Inside a breaker's front, a finger lever has to drive the contact linkage through 70°. Your part is the hub between them. All sizes are from its pivot, a 2 mm steel pin, and from the middle of the lever's slot.

- Handle: a separate piece, held by a 1.5 mm cross pin 9.5 mm from the pivot; its underside is 6.45 mm from the pivot.
- Link: a 1.5 mm steel wire end, 4.5 mm from the pivot and 98° clockwise from the handle, seen from the neutral side. It enters from that side and pushes with up to 31 N, in a plane 4.6 mm from the slot's middle.
- Return spring: on the line side; its 0.35 mm leg lies 5.4 mm from the slot's middle and pushes about 4.2 mm from the pivot, 133° anticlockwise from the handle.
- Front wall: outer face 3.5 mm above the pivot, with a slot 8.4 wide and 13.2 long, which you should mostly close at every angle.
- Along the pin: a round bearing face, 4.2 mm in diameter, at 4.1 mm on the line side, the partition at 8.3 mm on the neutral side.

Yearly need: 30,000.

A round drum fills a slot equally well at every angle, so the hub is a drum 12.4 mm in diameter and 8 mm wide, standing in the 8.4 mm slot. It also insulates the finger from the mechanism. I mould it in flame-retardant PA6-GF30.

The link's wire sits about 5 mm deep in a 1.6 mm hole. At 31 N the mean pressure is 31/(1.5 × 5.1) = 4 MPa. But the push acts 0.6 mm outside the drum's face, 3.15 mm from the middle of the wire's grip, so at the hole's mouth the pressure rises to 4 × (1 + 6 × 3.15/5.1) = 19 MPa. The plastic, good for some 50 MPa even when moist and warm, carries that without a bush.

A neck 3.2 mm wide reaches out past the cross pin, and the handle slips over it. On the neutral side a 4 mm boss fills the distance to the partition, less 0.1 mm, and so keeps the drum in line. A 1.6 mm peg on the other face takes the spring's leg.

A solid drum would sink as it cools, so five 2.6 mm holes core it out, four from one side and one from the other. The mould parts in the middle of the width, with half a degree of draft each way.

CAD program (build123d, mm):

```python
"""Toggle, drawn switched off, in the breaker's frame: the pivot runs along Z at X 0, Y 56.5, and the slot's middle is at Z -8.9.
Y points out of the front; the handle leans 35 degrees from it, toward -X."""

from math import atan2, cos, degrees, dist, radians, sin
from build123d import *

DRAFT = 0.5
MODULE = 17.8
POLE = MODULE / 2  # the line pole lies at -Z, the neutral pole at +Z
PARTITION_Z = 0.6
CAP_WALL = 1.2
LEVER_AXIS, DRUM_D, DRUM_W, LEVER_SWING = (0, 56.5), 12.4, 8, 70
PADDLE_PIN_R = 9.5
PADDLE_PIN_D = 1.5
TOGGLE_NECK = 3.2
TOGGLE_CORE = 2.6
TOGGLE_CORE_R = 3.6
CRANK = 4.5
CRANK_OFF = 27
LINK_D = 1.5
PIN_D = 2
TORSION_D = 5.2
TORSION_WIRE = 0.35
TORSION_LEGS = [(310, -3.3), (240, 6)]  # where each leg leaves the coil, and how far along it its peg stands
PEG_D = 1.6


def polar(radius, angle, about=(0, 0)):
    return about[0] + radius * cos(radians(angle)), about[1] + radius * sin(radians(angle))


def bearing(start, end):
    return degrees(atan2(end[1] - start[1], end[0] - start[0]))


def turned(point, angle, to=(0, 0), about=(0, 0)):
    """A point turned about a centre, with that centre then carried to another place."""
    return polar(dist(point[:2], about), bearing(about, point) + angle, to)


def about(middle, width):
    return middle - width / 2, middle + width / 2


def mid(span):
    return (span[0] + span[1]) / 2


def disc(at, diameter):
    with BuildSketch() as sketch:
        with Locations(tuple(at)):
            Circle(diameter / 2)
    return sketch.sketch


def slot(start, end, width):
    with BuildSketch() as sketch:
        with Locations((mid((start[0], end[0])), mid((start[1], end[1])))):
            SlotCenterToCenter(dist(start, end), width, rotation=bearing(start, end))
    return sketch.sketch


def merged(*shapes, less=()):
    with BuildSketch() as sketch:
        add(list(shapes))
        if less:
            add(list(less), mode=Mode.SUBTRACT)
    return sketch.sketch


def pad(sketches, start, end, draft=0, plane=Plane.XY, mode=Mode.ADD):
    """Extrudes sketches from one level of a plane to another; with draft they narrow on the way."""
    level = plane.offset(start)
    way = level.z_dir * (1 if end > start else -1)
    faces = [level * face for sketch in (sketches if isinstance(sketches, list) else [sketches]) for face in sketch.faces()]
    faces = [face if face.normal_at().dot(way) > 0 else -face for face in faces]
    if draft:
        add([tapered(face, way * abs(end - start), draft) for face in faces], mode=mode)
    else:
        extrude(faces, amount=abs(end - start), dir=way, mode=mode)


def tapered(face, way, angle):
    with BuildPart() as prism:
        extrude(face, amount=way.length, dir=way.normalized())
        walls = [f for f in prism.faces() if abs(f.normal_at().dot(way.normalized())) < 0.5]
        draft(walls, Plane(face.center(), z_dir=way), angle)
    return prism.solid()


def pocket(sketches, start, end, draft=0, plane=Plane.XY):
    pad(sketches, start, end, draft, plane, Mode.SUBTRACT)


CRANK_PIN = polar(CRANK, CRANK_OFF, LEVER_AXIS)


def torsion_leg(leg, further=0, outward=0):
    angle, length = TORSION_LEGS[leg]
    return turned((TORSION_D / 2 + outward, length + (further if length > 0 else -further)), angle, LEVER_AXIS)


def torsion_peg(leg):
    return disc(torsion_leg(leg, outward=(TORSION_WIRE + PEG_D) / 2), PEG_D)


def on_lever(point):
    return (*turned(point, LEVER_SWING / 2, LEVER_AXIS), *point[2:])


left, right = about(-POLE, DRUM_W)
with BuildPart() as piece:
    shape = merged(disc(LEVER_AXIS, DRUM_D), slot(LEVER_AXIS, on_lever((0, PADDLE_PIN_R)), TOGGLE_NECK))
    for face in (left, right):
        pad(shape, -POLE, face, DRAFT)
    pad(disc(LEVER_AXIS, 4), right, -PARTITION_Z - 0.1, DRAFT)
    pad(torsion_peg(0), left, left - 2)
    pocket([disc(polar(TOGGLE_CORE_R, CRANK_OFF + angle, LEVER_AXIS), TOGGLE_CORE) for angle in (60, 120, 180, 300)], left, right - CAP_WALL, DRAFT)
    pocket(disc(polar(TOGGLE_CORE_R, CRANK_OFF + 240, LEVER_AXIS), TOGGLE_CORE), right, left + CAP_WALL, DRAFT)
    pocket([disc(LEVER_AXIS, PIN_D + 0.1), disc(CRANK_PIN, LINK_D + 0.1), disc(on_lever((0, PADDLE_PIN_R)), PADDLE_PIN_D)], left, 0)

result = piece.part
```
